- Protects a safety scanner that hangs at a low corner of a driverless carrier.
- Datum: the corner where the skirt's side and end faces would meet; x points out of the end, y out of the side, z up from the skirt's lower edge.
- The skirt's faces stop 170 short of that corner; a slanted wall joins them.
- The scanner's round hood has a radius of 56, its middle at (21, 21) and its underside at z 28. Nothing may rise to it.
- The body above overhangs the skirt by 75 at the side and 70 at the end. Signal strips on its sides stand 16 further out.
- Loads: knocks from pallets and trolleys; a foot, 1 kN, on the tip.
- Indoors, painted surroundings. 40 a year.

A flat shelf under the hood is enough, so this is one laser-cut plate with no bends.

Its back edge follows the slanted wall, 240 long, and two tails lap the skirt's faces by 40 for welding. A foot on the tip acts about 221 from the wall: 221 N m on a section 240 × 12 gives 38 MPa. S355 of 12 mm also stands knocks, and leaves 16 under the hood.

The nose reaches 80 out of the end and 80 out of the side, 10 and 5 more than the body. The hood reaches 77 each way, so the guard stands about 3 outside it, and a pallet or trolley meets the guard first. A nose level with the body at the side would leave the hood about 2 outside the guard, and the scanner would be struck first. The nose's two outer edges are 70 long before rounding: at 60, the edges that slope back would clear the hood by less than 1. At the side the signal strips still stand 11 further out than the guard, so it doesn't widen the carrier.

The three nose corners are rounded to 30, for shins and trolleys.

The part in build123d (millimetres):

```python
"""Scanner guard. The shelf under a scanner. The origin is the skirt's corner that is cut away."""

from build123d import *

WEB_T = 12
SKIRT_X, SKIRT_Y = 1075, 2430
SCANNER_CUT = 170
GUARD_X, GUARD_Y, GUARD_NOSE = 1155, 2510, 70  # about 3 outside the scanner's hood

x, y, lap = GUARD_X - SKIRT_X, GUARD_Y - SKIRT_Y, SCANNER_CUT + 40
with BuildPart() as guard:
    with BuildSketch() as outline:
        Polygon((0, -SCANNER_CUT), (0, -lap), (5, -lap), (x, y - GUARD_NOSE), (x, y), (x - GUARD_NOSE, y), (-lap, 5), (-lap, 0), (-SCANNER_CUT, 0), align=None)
        fillet([v for v in outline.vertices() if v.X > 0 and v.Y > 0], 30)
    extrude(amount=WEB_T)

result = guard.part
```
